This frame carries the motor and gears that drive a model tank's right track.

Datum: output shaft axis at the hull's middle; x aft, z up, y outward.

- Shaft bushes: 9 mm outside, flange seat at y 25.0; 12 mm, flange seat at y 54.5.
- Gear pins at (x, z) 15.35, 6.83; 30.70, 13.67; 47.19, 16.87. Ends 3.5 mm at y 23.5 and 4 mm at y 56. Gears 26.2 mm across.
- Motor at 56.64, 0.50, inboard of y 23.5: can 27.7 mm, boss 10 mm, two M2.5 screws 16 mm apart and, square to them on the same circle, two 3.5 mm vents.
- Hull floor at z −22.5, with M3 screws from below at (x, y) 18.5, 15; 36, 15; 27, 10.
- Wall rib at y 56, with M3 screws at x 12.5, z ±14.
- Load: 3.4 N·m on the shaft and 137 N track pull at y 88.
- 3,000 a year.

Every axis has to stay parallel while the track pulls 32 mm outside the frame. One folded piece does that: 1.52 mm DC01 steel, laser-cut, bent and nickel-plated. At 3,000 a year no press tool is needed.

Two side plates, 32.5 mm apart outside, are joined by a top that slopes at 24° along the gears and clears them by 1.6 mm. A foot turns inward from the inner plate on to the floor. The outer plate bears on the wall's rib, close to the outer bush, which takes the larger reaction: 137 × 63.5 / 32 = 270 N from the track. The output gear's teeth, 12.6 mm from the axis and at y 49, push with 3.4 / 0.0126 / cos 20° = 287 N, which adds up to 287 × 24.4 / 32 = 220 N. At worst that makes 490 N, or 27 MPa on the plate's 12 × 1.52 mm seat, which DC01 bears easily.

The seats for bushes and pins are reamed in line from outside after bending, so bends don't spoil their alignment. The inner holes are the smaller ones, and their reamers pass through the outer plate.

Holes of 4.2 mm take clinch nuts for the floor and wall screws. The inner plate widens into a round field for the motor's face. It leaves only one of the motor's two vents open: the other lies behind the first gear, whose grease could get in, so the plate covers it.

The part in OpenSCAD (millimetres):

```openscad
/*
Right gearbox frame.

The origin is the brief's, but here z points outward. y points up until the last line mirrors the part, and down after that.
*/

$fn = 96;

SIDES = [-1, 1];
CLINCH_HOLE = 4.2; // self-clinching nut M3
CLEAR = 2.8; // M2.5
WALL = 2.5;
BELLY_Z = 28.5;
FLOOR_Z = BELLY_Z + WALL;
SPROCKET = [-153, 53.5];
MODULE = 0.7;
MOTOR_TEETH = 18;
PINION_TEETH = 12;
WHEEL_TEETH = 36;
STAGE = MODULE * (WHEEL_TEETH + PINION_TEETH) / 2;
FIRST_STAGE = MODULE * (WHEEL_TEETH + MOTOR_TEETH) / 2;
SHEET = 1.52;
BEND_R = 1.5;
INNER_Y = 23.5; // outside faces of the two side plates
OUTER_Y = 56;
SLOPE = 24;
TOP_H = 16.2;
TOP_FROM = -8;
TOP_TO = 44;
TOP_SLOT = [8, 4, 6.5]; // length, width, distance from the middle
FOOT_FROM = 13.5;
FOOT_TO = 41;
FOOT_W = 18.5;
FOOT_HOLES = [[18.5, 15], [36, 15], [27, 10]];
SIDE_SCREWS = [12.5, 14];
GEAR_PIN_D = 4;
GEAR_PIN_SPIGOT = 3.5;
INNER_BUSH_D = 9; // outside
OUTER_BUSH_D = 12;
MOTOR_D = 27.7;
MOTOR_BOSS_D = 10;
MOTOR_SCREW_R = 8;
MOTOR_VENT = 3.5;
MOTOR_BEARING = -60; // from the first gear

function polar(r, angle, centre = [0, 0]) = centre + r * [cos(angle), sin(angle)];

// A point of a gearbox, given along and across its sloping top from the output shaft.
function sloped(along, across) = polar(across, SLOPE + 90, polar(along, SLOPE));

// Points of a quarter bend
function arc(r, from, to, centre) =
    let (steps = $fn / 4)
    [for (i = [0:steps]) polar(r, from + (to - from) * i / steps, centre)];

GEAR_AXES = [polar(STAGE, SLOPE - 13, sloped(2 * STAGE, 0)), sloped(2 * STAGE, 0), sloped(STAGE, 0)];
MOTOR_AXIS = polar(FIRST_STAGE, MOTOR_BEARING, GEAR_AXES[0]);
MOTOR_TURN = MOTOR_BEARING + 90; // both screws stand clear of the first gear

PLATE_TOP = TOP_H - SHEET - BEND_R; // where the bends begin
PLATE_FOOT = FLOOR_Z - SPROCKET[1] + SHEET + BEND_R;
LAP = 2; // the bent sections run on this far into the plates

reach = BEND_R + SHEET;

module inner_plate() {
    translate([0, 0, INNER_Y])
        linear_extrude(SHEET)
            difference() {
                union() {
                    polygon([
                        sloped(TOP_FROM, PLATE_TOP), sloped(TOP_FROM - 2, -4),
                        [FOOT_FROM, PLATE_FOOT + 2], [FOOT_FROM, PLATE_FOOT], [FOOT_TO, PLATE_FOOT],
                        [FOOT_TO, PLATE_FOOT + 2], [FOOT_TO + 10, 0],
                        sloped(TOP_TO + 10, 8), sloped(TOP_TO, 8), sloped(TOP_TO, PLATE_TOP),
                    ]);
                    translate(GEAR_AXES[0]) circle(r = 10);
                    translate(MOTOR_AXIS) circle(d = MOTOR_D);
                }
                circle(d = INNER_BUSH_D);
                for (p = GEAR_AXES)
                    translate(p) circle(d = GEAR_PIN_SPIGOT);
                translate(MOTOR_AXIS) circle(d = MOTOR_BOSS_D + 0.1);
                for (k = SIDES)
                    translate(polar(k * MOTOR_SCREW_R, MOTOR_TURN, MOTOR_AXIS)) circle(d = CLEAR);
                translate(polar(MOTOR_SCREW_R, MOTOR_TURN - 90, MOTOR_AXIS)) circle(d = MOTOR_VENT);
            }
}

lug = [for (k = SIDES) [SIDE_SCREWS[0] + k * 5, -SIDE_SCREWS[1] - 5]];

module outer_plate() {
    translate([0, 0, OUTER_Y - SHEET])
        linear_extrude(SHEET)
            difference() {
                polygon([
                    sloped(TOP_FROM, PLATE_TOP), sloped(TOP_FROM - 2, -4), sloped(-5, -10), lug[0], lug[1],
                    sloped(20, -10), sloped(TOP_TO + 9, -10), sloped(TOP_TO + 12, -6), sloped(TOP_TO + 12, -1),
                    sloped(TOP_TO, 8), sloped(TOP_TO, PLATE_TOP),
                ]);
                circle(d = OUTER_BUSH_D);
                for (p = GEAR_AXES)
                    translate(p) circle(d = GEAR_PIN_D);
                for (k = SIDES)
                    translate([SIDE_SCREWS[0], k * SIDE_SCREWS[1]]) circle(d = CLINCH_HOLE);
            }
}

// The sloping top with its two bends, made level and then turned
length = TOP_SLOT[0];
slot = TOP_SLOT[1];
apart = TOP_SLOT[2];

module top_slots() {
    for (x = [TOP_FROM, TOP_TO], k = SIDES)
        translate([x, 0, (INNER_Y + OUTER_Y) / 2 + k * apart])
            rotate([-90, 0, 0])
                linear_extrude(TOP_H + 1)
                    hull()
                        for (side = SIDES)
                            translate([side * (length - slot / 2), 0]) circle(d = slot);
}

module top() {
    rotate(SLOPE)
        difference() {
            translate([TOP_FROM, 0, 0])
                rotate([90, 0, 90])
                    linear_extrude(TOP_TO - TOP_FROM)
                        polygon(concat(
                            [[PLATE_TOP - LAP, INNER_Y]],
                            arc(reach, -90, 0, [PLATE_TOP, INNER_Y + reach]),
                            arc(reach, 0, 90, [PLATE_TOP, OUTER_Y - reach]),
                            [[PLATE_TOP - LAP, OUTER_Y], [PLATE_TOP - LAP, OUTER_Y - SHEET]],
                            arc(BEND_R, 90, 0, [PLATE_TOP, OUTER_Y - reach]),
                            arc(BEND_R, 0, -90, [PLATE_TOP, INNER_Y + reach]),
                            [[PLATE_TOP - LAP, INNER_Y + SHEET]]
                        ));
            top_slots();
        }
}

// foot
foot_y = PLATE_FOOT - reach;

module foot_holes() {
    for (p = FOOT_HOLES)
        translate([p[0], foot_y - 1, p[1]])
            rotate([-90, 0, 0])
                cylinder(d = CLINCH_HOLE, h = SHEET + 2);
}

module foot() {
    difference() {
        translate([FOOT_FROM, 0, 0])
            rotate([90, 0, 90])
                linear_extrude(FOOT_TO - FOOT_FROM)
                    polygon(concat(
                        [[foot_y, INNER_Y - FOOT_W]],
                        arc(reach, 180, 90, [PLATE_FOOT, INNER_Y - BEND_R]),
                        [[PLATE_FOOT + LAP, INNER_Y + SHEET], [PLATE_FOOT + LAP, INNER_Y]],
                        arc(BEND_R, 90, 180, [PLATE_FOOT, INNER_Y - BEND_R]),
                        [[foot_y + SHEET, INNER_Y - FOOT_W]]
                    ));
        foot_holes();
    }
}

mirror([0, 1, 0]) union() { inner_plate(); top(); outer_plate(); foot(); }
```
